A miniature lidar watches the floor along one leg of a driverless truck. It needs a holder on top of that leg.

- The leg widens inward here; its top is flat steel and can be welded. Datum: the line of the leg's inner edge further ahead, 75 mm from its outside; the leg's top; the lidar's scan axis.
- The lidar is 32 wide and 36 high, weighs 60 g and stands 6 mm above the leg. It has M4 threads in its flank, 8 and 26 mm behind the scan axis and 24 mm above the leg's top.
- It sees the 180° ahead of its scan axis, in a band 26 to 38 mm above the leg. A gusset of the frame, 16 mm ahead of the scan axis and inward of the leg's inner edge, hides about the innermost 25°; the holder may hide no more.
- Lidar and holder stay within those 75 mm; screws must be reachable from the inner side.
- Dry halls, travel shocks; 200 a year.

With 60 g to carry, stiffness against knocks matters more than strength, and a plain upright plate does it. It is 3 mm S235, laser-cut, welded to the leg along its foot and coated with it.

The plate stands on the line of the leg's inner edge. The lidar then takes the next 32 mm and stays well within the 75, and the screws go in from the open inner side.

Its front edge ends exactly at the scan axis, so the plate hides nothing of the half circle ahead. It runs 34 mm back from there and is 42 mm high, level with the lidar's top. The two holes are 4.5 mm, a normal clearance for M4. The 6 mm under the lidar leaves room for the weld. The upper corners are rounded to 5 mm, as hands and straps pass here.

The part in FreeCAD (millimetres):

```python
"""Lidar lug.

Placed as on the truck: x runs backward and is 104 at the scan axis; y runs outward and is 560 at the leg's inner edge; z is 76 at the leg's top.
"""

import FreeCAD as App
import Part
from FreeCAD import Vector

CLEAR = {3: 3.4, 4: 4.5, 5: 5.5, 6: 6.6, 8: 9, 10: 11, 12: 13.5}  # ISO 273 medium


def grid(us, vs):
    return [(u, v) for u in us for v in vs]


LEG_TOP = 76
LEG_IN = 560
COLUMN_Y = (-615, -563)
WATCH_X = (104, 2)
WATCH_Y = -COLUMN_Y[1]
WATCH_Z = LEG_TOP + 6
WATCH_L = 34
WATCH_H = 36
WATCH_HOLES = grid((8, WATCH_L - 8), (WATCH_H / 2,))
WATCH_SCREWS = [[(x + u, WATCH_Z + v) for u, v in WATCH_HOLES] for x in WATCH_X]


def holes(start, end, centres, d):
    return [Part.makeCylinder(d / 2, end - start, Vector(x, start, z), Vector(0, 1, 0)) for x, z in centres]


x = WATCH_X[0]
top = WATCH_Z + WATCH_H
lug = Part.makeBox(WATCH_L, WATCH_Y - LEG_IN, top - LEG_TOP, Vector(x, LEG_IN, LEG_TOP))
corners = [e for e in lug.Edges if e.BoundBox.ZMin > top - 0.01 and e.BoundBox.XLength < 0.01]
lug = lug.makeFillet(5, corners)
lug = lug.cut(holes(LEG_IN - 1, WATCH_Y + 1, WATCH_SCREWS[0], CLEAR[4]))

result = lug
Part.show(result)
```
